It joins a mortar mixer's body to its motor and carries the mixer shaft. One per machine, 100 a year.

- Datum: the body's top face, z = 0 upward.
- Body: 84 mm square top, 38 mm bore 15.5 mm deep with an O-ring in a 2.9 mm chamfer at its mouth, M6 threads at (±36, ±36), a 4 mm dowel at (0, −33).
- Mortar at 20 bar below; leakage must never reach the bearings.
- Shaft: 18 mm in two seals of 18 × 28 × 7, 20 mm in two 20 × 42 × 12 bearings at z = 29 and 79, with a collar between them. It pushes up with 510 N.
- Motor: face at z = 143, 50 mm pilot, four M4 on a 72 mm circle.
- Clamp coupling, 30 mm across, z = 97 to 133, tightened from outside.
- A hose clamp on an M8 stud sits at z = 110, 55° from X toward Y.
- Cement, accelerator and washing water.

Seals, bearings and motor must share one axis, so this is a single turned piece with the bores in line. Stainless 304 would stand the wet cement, but the accelerator is acid, so the steel is 316, like the body's.

From below, a 28 mm bore holds both seals inside the 38 mm spigot. Above them a 22 mm waist has two 6 mm holes at z = 15. Mortar that passes the seals drips out there, 14 mm below the first bearing.

The 42 mm bearing bore is open from above. Its floor is relieved to 37 mm, so only the outer ring touches. A circlip groove at z = 91 takes the shaft's push.

Pressure reaches the O-ring, and so lifts the lantern over the chamfer's full 43.8 mm: 1,507 mm² × 2 MPa = 3.0 kN, or 750 N on each M6 screw. The 7 mm flange is milled to the body's 84 mm square.

The outside widens from 56 mm to 72 mm round the coupling, then to 92 mm for the M4 threads. A key reaches the coupling from the −Y side, away from the hose clamp. A clamp screw lies across its hub, about 10 mm beside the axis, so a hole that points at the axis would miss it. Seen from there, each hub's screw may lie left or right, so there are four 8 mm holes: 10 mm to each side of the axis, at z = 102 and 128, which is 13 mm below and above the coupling's middle at z = 115. The shaft is turned until a screw's head faces its hole. The holes leave a 3 mm key 2 mm of room all round, and the coupling must be ordered with its screws within that. The upper two cut 3 mm into the underside of the 92 mm rim, so that the key passes it. Each hole is shut with a tapered EPDM plug, or washing water would stand 7 mm deep on the upper bearing. A tapped M8 hole takes the hose clamp.

The part in OpenSCAD (millimetres):

```openscad
/* Bearing lantern, of stainless steel 316. The body's top face, the brief's datum, lies at z = 35 here: take 35 off each level to get the brief's. */

$fn = 96;
TURNED_FN = 192;
eps = 0.01;

CLEAR_M6 = 6.6;
EDGE_BREAK = 0.5;
DRILL_POINT = 140;
SEAT_PRESS = 0.02;

MOTOR_PIN = 4;
BODY_TOP = 35;
BODY_PILOT = 38;
LANTERN_FOOT = 20;
LANTERN_FLANGE = [84, 7];
LANTERN_SCREWS = 72;  // the screws stand clear of the motor's flange above them
LANTERN_DOWEL = [0, -33];
MIXER_BEARING = [20, 42, 12];
MIXER_SEAL = [18, 28, 7];
MIXER_BEARING_Z = [64, 114];
MIXER_MOTOR_Z = 178;
MIXER_MOTOR_SCREWS = 72;
MIXER_PILOT = 50;
LANTERN_WAIST = 22;
LEAK_Z = 50;
LANTERN_BLANK = 114;
MIXER_SEAL_TOP = LANTERN_FOOT + 2 * MIXER_SEAL[2];
CIRCLIP = [44.5, 1.75];  // DIN 472 for a bore of 42
CIRCLIP_Z = MIXER_BEARING_Z[1] + MIXER_BEARING[2];
MIXER_RELIEF = [37, MIXER_BEARING_Z[0] - 0.5, MIXER_BEARING_Z[0]];  // the seat's floor bears on the outer ring alone
CIRCLIP_GROOVE = [CIRCLIP[0], CIRCLIP_Z, CIRCLIP_Z + 1.85];
CLAMP_ANGLE = 55;
CLAMP_Z = 145;
KEY_HOLES = [for (x = [-10, 10], z = [-13, 13]) [x, 150 + z]];  // about the coupling's middle, as a hub's screw lies beside the axis, left or right; milled, since they start on a slope, and shut with EPDM plugs

// A turned profile of [radius, level]; the square outer corners are broken.
module lantern_profile() {
    c = EDGE_BREAK;
    foot = (BODY_PILOT - 0.05) / 2;
    blank = LANTERN_BLANK / 2;
    flange_top = BODY_TOP + LANTERN_FLANGE[1];
    pilot = MIXER_PILOT / 2;
    pilot_floor = CIRCLIP_Z + 6;
    seat = (MIXER_BEARING[1] - SEAT_PRESS) / 2;
    relief = MIXER_RELIEF[0] / 2;
    waist = LANTERN_WAIST / 2;
    seal = MIXER_SEAL[1] / 2;

    polygon([
        // outside, upwards
        [foot - c, LANTERN_FOOT], [foot, LANTERN_FOOT + c],
        [foot, BODY_TOP],
        [blank - c, BODY_TOP], [blank, BODY_TOP + c],
        [blank, flange_top - c], [blank - c, flange_top],
        [28, flange_top],
        [28, 62],
        [36, 105],
        [36, 164],
        [46 - c, 164], [46, 164 + c],
        [46, MIXER_MOTOR_Z - c], [46 - c, MIXER_MOTOR_Z],
        // inside, downwards
        [pilot + c, MIXER_MOTOR_Z], [pilot, MIXER_MOTOR_Z - c],
        [pilot, pilot_floor],
        [seat + c, pilot_floor], [seat, pilot_floor - c],
        [seat, MIXER_RELIEF[2]],
        [relief, MIXER_RELIEF[2]],
        [relief, MIXER_RELIEF[1]],
        [waist + c, MIXER_RELIEF[1]], [waist, MIXER_RELIEF[1] - c],
        [waist, MIXER_SEAL_TOP + c], [waist + c, MIXER_SEAL_TOP],
        [seal, MIXER_SEAL_TOP],
        [seal, LANTERN_FOOT + c], [seal + c, LANTERN_FOOT]
    ]);
}

// A blind tapped hole, down from the origin, with its tap drill's hole below the thread.
module tapped(d, pitch, depth) {
    core = d - pitch;
    full = depth + 3 * pitch;
    point = core / 2 / tan(DRILL_POINT / 2);
    rotate_extrude()
        polygon([[0, eps], [d / 2, eps], [d / 2, -depth], [core / 2, -depth],
                 [core / 2, -full], [0, -full - point]]);
}

// A hole up through the flange.
module flange_hole(d) {
    translate([0, 0, BODY_TOP - eps])
        cylinder(d = d, h = LANTERN_FLANGE[1] + 2 * eps);
}

module lantern_cuts() {
    // twin clamp: the hose clamp's stud screws in here
    rotate([0, 0, CLAMP_ANGLE])
        translate([24, 0, CLAMP_Z])
            rotate([0, 90, 0])
                cylinder(d = 8, h = 12 + eps);

    // leak holes
    translate([0, 0, LEAK_Z])
        rotate([90, 0, 0])
            cylinder(d = 6, h = 56 + 2 * eps, center = true);

    // motor screws
    for (angle = [45:90:315])
        rotate([0, 0, angle])
            translate([MIXER_MOTOR_SCREWS / 2, 0, MIXER_MOTOR_Z])
                tapped(4, 0.7, 10);

    // key holes for the coupling
    for (p = KEY_HOLES)
        translate([p[0], -19, p[1]])
            rotate([90, 0, 0])
                cylinder(d = 8, h = 27);
}

module lantern_flange_cuts() {
    // sides of the flange
    for (turn = [0:90:270])
        rotate([0, 0, turn])
            translate([LANTERN_FLANGE[0] / 2, -52, BODY_TOP - eps])
                cube([(LANTERN_BLANK - LANTERN_FLANGE[0]) / 2 + 3, 104, LANTERN_FLANGE[1] + 0.5 + eps]);

    // flange screws
    for (x = [-1, 1], y = [-1, 1])
        translate([x, y] * LANTERN_SCREWS / 2)
            flange_hole(CLEAR_M6);

    // dowel
    translate(LANTERN_DOWEL)
        flange_hole(MOTOR_PIN);
}

difference() {
    rotate_extrude($fn = TURNED_FN)
        lantern_profile();

    // circlip groove
    translate([0, 0, CIRCLIP_GROOVE[1]])
        cylinder(d = CIRCLIP_GROOVE[0], h = CIRCLIP_GROOVE[2] - CIRCLIP_GROOVE[1], $fn = TURNED_FN);

    lantern_cuts();
    lantern_flange_cuts();
}
```
